Please design the side arm of a one-hand PLCC chip extractor. Two arms hinge together at the top, and one design must serve both sides: 60,000 a year. Datum is the hinge axis, x outward, z up, in mm.

- Hinge pin 1.9, carrying a spring coil 6.5 across and 4.4 long. A 0.7 wire leg runs 9 outward, at z 1.3 and 1.9 off centre.
- A steel blade 0.8 thick hangs on a 1.5 pin at (12.9, 0.3) and slides between 1.5 pins at (12.4, −78) and (17.1, −78).
- The sole stands on a socket's rim at (11.0, −86.4). A square chip corner must rise 2.5 or more above its start level with the rim.

Open, each arm stops leaning out 6°. A squeeze of up to 60 N at z −39 must move the outer of the two lower pins 5.4 further from the upper one, 5,000 times. The surface must be static-dissipative. The tool's pocket is 120 x 100 x 20.

The arm has to be hinge, spring and foot at once, so I mould it in one piece from polycarbonate filled with carbon black, which is dissipative yet supple. Fibre would make the bow too stiff to squeeze.

The bow is 2.5 mm thick. Flattening it by 16° gives the 5.4 mm at about 1% strain. It widens to a 16 mm pad with low dots for grip.

The mould opens along x, so cheeks and slots have 0.5° of draft; side cores form the pin holes. Slots core out the 16 mm deep head, which leaves walls of 1.7 to 4 mm.

An outer and an inner lug sit off centre, so that a second arm turned half round interleaves with 0.2 mm gaps. A square shoulder above them is the opening stop.

The foot has a 90° recess for the chip's corner, with its roof 3.5 mm above the sole. The sole is rounded to R4 at its lowest point, because the foot rocks as the bow flattens.

The part in FreeCAD (millimetres):

```python
"""Arm."""

import FreeCAD as App
import Part
from FreeCAD import Vector
from math import cos, degrees, radians, sin, tan

HINGE_HEIGHT = 91.8
SPREAD = 6  # each arm leans out so far when the shoulders meet
DRAFT = 0.5  # the mould opens along x
SLOPE = tan(radians(DRAFT))
PLAY = 0.2
PIN_D = 1.5
MOUTH_STEP, MOUTH_DEPTH = 0.25, 0.9  # each hole's recessed mouth leads its pin in and stops the press
ANCHOR = (12.9, 0.3)
INNER_GUIDE, OUTER_GUIDE = (12.4, -78), (17.1, -78)
HINGE_HOLE, HINGE_PLAY = 2, 0.1
HINGE_PIN_D = HINGE_HOLE - HINGE_PLAY
HEAD_DEPTH, HEAD_TOP, HEAD_UNDER = 16, 6.5, -5.3
CROWN = (16.5, 6.9, 3.5)
NAPE_Z, NAPE_R = -2.4, 40
HEAD_CREASE, CREASE_LEAN, HEAD_TAPER = 19.1, 11, 3.8  # the cheeks slant in to the bow from the crease
LUG_R, LUG_RISE, LUG_FLANK, LUG_CORNER_R = 3.9, 0.6, 23, 1.5
RELIEF_R, RELIEF_X, RELIEF_LIP_R = LUG_R + 2 * PLAY, 4.7, 1.2  # cut back to clear the other arm's lugs
OUTER_LUG_Y = 4.7  # inner face of the outer lug
INNER_LUG_Y, INNER_LUG_UNDER = OUTER_LUG_Y - PLAY, -3.3  # the lugs interleave
POCKET_Y = 2.5  # half width of the spring pocket
THRUST_RIB = [(0.7, HEAD_TOP), (0.7, 2.4), (RELIEF_X, 2.2), (RELIEF_X, HEAD_TOP)]  # keeps the other arm's inner lug off the coil
BLADE_SLOT = 1.4  # at the hinge; draft narrows it toward its back
CORE_SLOT = 1.8  # one lies 1.6 further out, so that its core draws past the inner lug
SLOT_END = 20
SLOT_ROOF = [(0, 4.4), (15.5, 4.2, 2), (18.8, 0, 2)]
ROOT_SEAT = [(0, 4.1), (14.4, 3.9, 3.6), (18.8, -0.5, 2)]  # cradles the blade's root with its eye in line with the pin hole
BOW_T, BOW_R = 2.5, 22
APEX_X, APEX_Z = 40.6, -39  # where its two outer faces would meet
UPPER_LEAN, LOWER_LEAN = 25, 26
UPPER_ROOT_R, LOWER_ROOT_R = 3, 2
UPPER_WIDTH, PAD_WIDTH, LOWER_WIDTH = 10, 16, 6
PAD_LENGTH, PAD_FLARE, PAD_R, WAIST_R = 20, 27, 8, 12
DOT_ROWS = (3, 4, 5, 4, 5, 4, 5, 4, 3)
ROW_PITCH, DOT_PITCH, DOT_R, DOT_HEIGHT = 3, 3.2, 1.3, 0.35
FOOT_DEPTH, FOOT_TOP, FOOT_FACE = 10, -72.9, 8.9
FOOT_CHAMFER = 4
FOOT_CREASE, FOOT_TAPER = 20, 2.4
SOLE_TIP, SOLE_BALL, SOLE_BEND = (9.3, -86.1), (10.8, -86.5, 4), (14, -86, 15)  # the foot rocks on the ball, with its tips in the air
HEEL_Z, HEEL_R = -84.3, 1.5
RECESS_ROOF, RECESS_DEPTH = -82.9, 4.4  # its back is a 90 degree vee that clears the corner of a PLCC body and its leads
FOOT_SLOT_BACK = [(20, -72), (17.7, -87)]
EJECTOR_D, EJECTOR_SINK, EJECTOR_PITCH, EJECTOR_Z = 2.8, 0.1, 5.6, -80.2
HOOK_END = -93.3
WIRE = 0.7
LEG = 9
SOCKET_Y, SOCKET_HEIGHT, SOCKET_END = 1.3, 0.9, LEG + 0.8
LEG_Z = (HINGE_PIN_D + WIRE) / 2


def rounding(previous, corner, following, radius):
    """Start, middle and end of the arc that rounds a corner."""
    a, b = (previous - corner).normalize(), (following - corner).normalize()
    half = a.getAngle(b) / 2
    middle = corner + (a + b).normalize() * (radius / sin(half) - radius)
    return corner + a * (radius / tan(half)), middle, corner + b * (radius / tan(half))


def outline(corners):
    """A polygon, rounded at the corners that have a radius."""
    points = [Vector(c[0], c[1], 0) for c in corners]
    stops = []
    for i, corner in enumerate(corners):
        if len(corner) == 3:
            stops.append(rounding(points[i - 1], points[i], points[(i + 1) % len(points)], corner[2]))
        else:
            stops.append((points[i],))
    edges = []
    for stop, following in zip(stops, stops[1:] + stops[:1]):
        if len(stop) == 3:
            edges.append(Part.Arc(*stop).toShape())
        if (following[0] - stop[-1]).Length > 1e-6:
            edges.append(Part.LineSegment(stop[-1], following[0]).toShape())
    return Part.Face(Part.Wire(edges))


def bow(z, inset=0):
    """The point at height z on the straight outer faces of the bow, or inset from them."""
    lean = radians(UPPER_LEAN if z > APEX_Z else LOWER_LEAN)
    return APEX_X - abs(z - APEX_Z) * tan(lean) - inset / cos(lean), z


def arm_profile():
    """Shoulder, crown, bow, foot, inside of the bow, underside of the head, and lug."""
    lug_top, shoulder = LUG_RISE + LUG_R, tan(radians(SPREAD))
    nose = -LUG_R * tan(radians(45 + LUG_FLANK / 2))
    chin = nose + (lug_top - HEAD_UNDER) * tan(radians(LUG_FLANK))
    return outline([
        (lug_top * shoulder, lug_top), (HEAD_TOP * shoulder, HEAD_TOP), CROWN, (*bow(NAPE_Z), NAPE_R),
        (*bow(APEX_Z), BOW_R), (*bow(HEEL_Z), HEEL_R), SOLE_BEND, SOLE_BALL, SOLE_TIP, (SOLE_TIP[0], RECESS_ROOF),
        (FOOT_FACE, RECESS_ROOF), (FOOT_FACE, FOOT_TOP - FOOT_CHAMFER), (FOOT_FACE + FOOT_CHAMFER, FOOT_TOP),
        (*bow(FOOT_TOP + FOOT_CREASE * SLOPE, BOW_T), LOWER_ROOT_R), (*bow(APEX_Z, BOW_T), BOW_R - BOW_T),
        (*bow(HEAD_UNDER - bow(HEAD_UNDER)[0] * SLOPE, BOW_T), UPPER_ROOT_R),
        (chin, HEAD_UNDER, LUG_CORNER_R), (nose, lug_top + 2 * nose * SLOPE, LUG_R)])


def both_sides(corners):
    """Half an outline, completed by its mirror image."""
    return outline(corners + [(x, -y, *radius) for x, y, *radius in reversed(corners)])


def block_plan(depth, crease, taper, strap):
    """Head or foot from above: drafted cheeks that slant from the crease into the strap."""
    return both_sides([(-crease, depth / 2 - 2 * crease * SLOPE), (crease, depth / 2),
                       (crease + 2 * taper, strap - depth / 2)])


def strap_plan(inset=0):
    """The strap with its pad, seen along x, or inset from its sides."""
    shift = inset * tan(radians(PAD_FLARE / 2))
    pad_top, pad_end = APEX_Z + PAD_LENGTH / 2 - shift, APEX_Z - PAD_LENGTH / 2 + shift
    flare = 2 * tan(radians(PAD_FLARE))
    upper, pad, lower = (width / 2 - inset for width in (UPPER_WIDTH, PAD_WIDTH, LOWER_WIDTH))
    return both_sides([
        (HEAD_TOP, upper), (pad_top + (PAD_WIDTH - UPPER_WIDTH) / flare, upper, WAIST_R + inset),
        (pad_top, pad, PAD_R - inset), (pad_end, pad, PAD_R - inset),
        (pad_end - (PAD_WIDTH - LOWER_WIDTH) / flare, lower, WAIST_R + inset), (HOOK_END, lower)])


def drafted(near, far):
    """The solid between two outlines whose edges pair up, with flat sides and conical corners."""
    faces = [near, far]
    for a, b in zip(near.Edges, far.Edges):
        a0, a1 = a.valueAt(a.FirstParameter), a.valueAt(a.LastParameter)
        b0, b1 = b.valueAt(b.FirstParameter), b.valueAt(b.LastParameter)
        if isinstance(a.Curve, Part.Circle):
            turn = degrees(a.LastParameter - a.FirstParameter)
            faces.append(Part.LineSegment(a0, b0).toShape().revolve(a.Curve.Center, a.Curve.Axis, turn))
        else:
            faces.append(Part.Face(Part.makePolygon([a0, a1, b1, b0, a0])))
    return Part.Solid(Part.Shell(faces))


def side_prism(section):
    """That section of the XZ plane, extruded across the full depth of the head."""
    upright = section.rotated(Vector(0, 0, 0), Vector(1, 0, 0), 90)
    return upright.translated(Vector(0, HEAD_DEPTH, 0)).extrude(Vector(0, -2 * HEAD_DEPTH, 0))


def pocket(section, y0, y1):
    """Room of that section, from y0 to y1 at the hinge, with drafted sides."""
    plan = outline([(x, y0 + x * SLOPE) for x in (-APEX_X, APEX_X)] + [(x, y1 - x * SLOPE) for x in (APEX_X, -APEX_X)])
    sides = plan.translated(Vector(0, 0, -HINGE_HEIGHT)).extrude(Vector(0, 0, 2 * HINGE_HEIGHT))
    return side_prism(section).common(sides)


def dot_centres():
    """Staggered rows that follow the pad round the apex."""
    top, apex, end = (Vector(*bow(z), 0) for z in (APEX_Z + PAD_LENGTH, APEX_Z, APEX_Z - PAD_LENGTH))
    arc = rounding(top, apex, end, BOW_R)
    path = [Part.LineSegment(top, arc[0]).toShape(), Part.Arc(*arc).toShape(), Part.LineSegment(arc[2], end).toShape()]
    middle = sum(edge.Length for edge in path) / 2
    centres = []
    for row, count in enumerate(DOT_ROWS):
        along = middle + (row - len(DOT_ROWS) // 2) * ROW_PITCH
        for edge in path:
            if along <= edge.Length:
                break
            along -= edge.Length
        t = edge.getParameterByLength(along)
        spot = edge.valueAt(t) + edge.tangentAt(t).cross(Vector(0, 0, 1)) * (DOT_R - DOT_HEIGHT)
        centres += [Vector(spot.x, (k - (count - 1) / 2) * DOT_PITCH, spot.y) for k in range(count)]
    return centres


def core_pins(reach=HEAD_DEPTH):
    """The four pin holes with their mouths, from the middle of the arm out to y = reach."""
    pins = []
    for (x, z), d, depth in (((0, 0), HINGE_HOLE, HEAD_DEPTH), (ANCHOR, PIN_D, HEAD_DEPTH),
                             (INNER_GUIDE, PIN_D, FOOT_DEPTH), (OUTER_GUIDE, PIN_D, FOOT_DEPTH)):
        floor, mouth = depth / 2 - MOUTH_DEPTH, d / 2 + MOUTH_STEP
        half = outline([(0, 0), (d / 2, 0), (d / 2, floor), (mouth, floor + MOUTH_STEP), (mouth, reach), (0, reach)])
        pins.append(half.translated(Vector(x, 0, z)).revolve(Vector(x, 0, z), Vector(0, 1, 0), 360))
    return pins


below, before = HEAD_UNDER - 1, -2 * LUG_R
lip = [(before, below), (2 * RELIEF_X, below), (RELIEF_X, HEAD_UNDER, RELIEF_LIP_R)]
relief_top = LUG_RISE + RELIEF_R
relief = outline([(before, relief_top), *lip, (RELIEF_R, LUG_RISE), (RELIEF_R, relief_top, RELIEF_R)])
spring_room = pocket(relief, -POCKET_Y, POCKET_Y).cut(side_prism(outline(THRUST_RIB)))
under_lug = outline([(before, INNER_LUG_UNDER - 2 * before * SLOPE), *lip, (RELIEF_X, INNER_LUG_UNDER)])
roof, draft = LEG_Z + WIRE / 2 - (SOCKET_END - LEG) * SLOPE, SOCKET_END * SLOPE
socket = outline([(0, roof + draft), (SOCKET_END, roof), (SOCKET_END, roof - SOCKET_HEIGHT), (0, roof - SOCKET_HEIGHT - draft)])
core_slot, head_slot = (outline([*top, (SLOT_END, below), (0, below)]) for top in (SLOT_ROOF, ROOT_SEAT))
foot_slot = outline(FOOT_SLOT_BACK + [(0, z) for _, z in reversed(FOOT_SLOT_BACK)])

# Strap with its pad, head and foot, trimmed to the side profile
strap_depth = APEX_X - HEAD_CREASE
strap = drafted(strap_plan(), strap_plan(strap_depth * SLOPE).translated(Vector(0, 0, strap_depth)))
strap = strap.rotated(Vector(0, 0, 0), Vector(1, 0, 1), 180).translated(Vector(HEAD_CREASE, 0, 0))
head_plan = block_plan(HEAD_DEPTH, HEAD_CREASE, HEAD_TAPER, UPPER_WIDTH)
rise = Vector(-sin(radians(CREASE_LEAN)), 0, cos(radians(CREASE_LEAN))) * HEAD_DEPTH
head = head_plan.translated(rise * -1).extrude(rise * 2)
foot_plan = block_plan(FOOT_DEPTH, FOOT_CREASE, FOOT_TAPER, LOWER_WIDTH)
foot = foot_plan.translated(Vector(0, 0, HOOK_END)).extrude(Vector(0, 0, 2 * (FOOT_TOP - HOOK_END)))
arm = strap.fuse(head).fuse(foot).common(side_prism(arm_profile()))

# Hinge: an outer and an inner lug, with the spring's pocket between them and the socket for its leg
arm = (
    arm.cut(pocket(relief, -HEAD_DEPTH, -INNER_LUG_Y))
    .cut(pocket(relief, POCKET_Y - PLAY, OUTER_LUG_Y))
    .cut(spring_room)
    .cut(pocket(under_lug, -OUTER_LUG_Y, 0))
    .cut(pocket(socket, SOCKET_Y, POCKET_Y))
)

# Coring and blade slots
arm = arm.cut(pocket(core_slot, OUTER_LUG_Y - CORE_SLOT, OUTER_LUG_Y))
arm = arm.cut(pocket(core_slot, -INNER_LUG_Y - CORE_SLOT, -INNER_LUG_Y))
for slot in (head_slot, foot_slot):
    arm = arm.cut(pocket(slot, -BLADE_SLOT / 2, BLADE_SLOT / 2))

# Chip recess and ejector marks
recess = outline([(RECESS_DEPTH, 0), (0, RECESS_DEPTH), (-RECESS_DEPTH, 0), (0, -RECESS_DEPTH)])
arm = arm.cut(
    recess.translated(Vector(SOLE_TIP[0], 0, RECESS_ROOF)).extrude(Vector(0, 0, HOOK_END - RECESS_ROOF))
)
for y in (-EJECTOR_PITCH / 2, EJECTOR_PITCH / 2):
    arm = arm.cut(Part.makeCylinder(EJECTOR_D / 2, EJECTOR_SINK, Vector(FOOT_FACE, y, EJECTOR_Z), Vector(1, 0, 0)))

# Pin holes
for pin in core_pins():
    arm = arm.cut(pin).cut(pin.mirror(Vector(0, 0, 0), Vector(0, 1, 0)))

# Grip dots
dot = Part.makeSphere(DOT_R).rotated(Vector(0, 0, 0), Vector(0, 0, 1), 180)
arm = arm.multiFuse([dot.translated(centre) for centre in dot_centres()])

result = arm.removeSplitter()
Part.show(result)
```
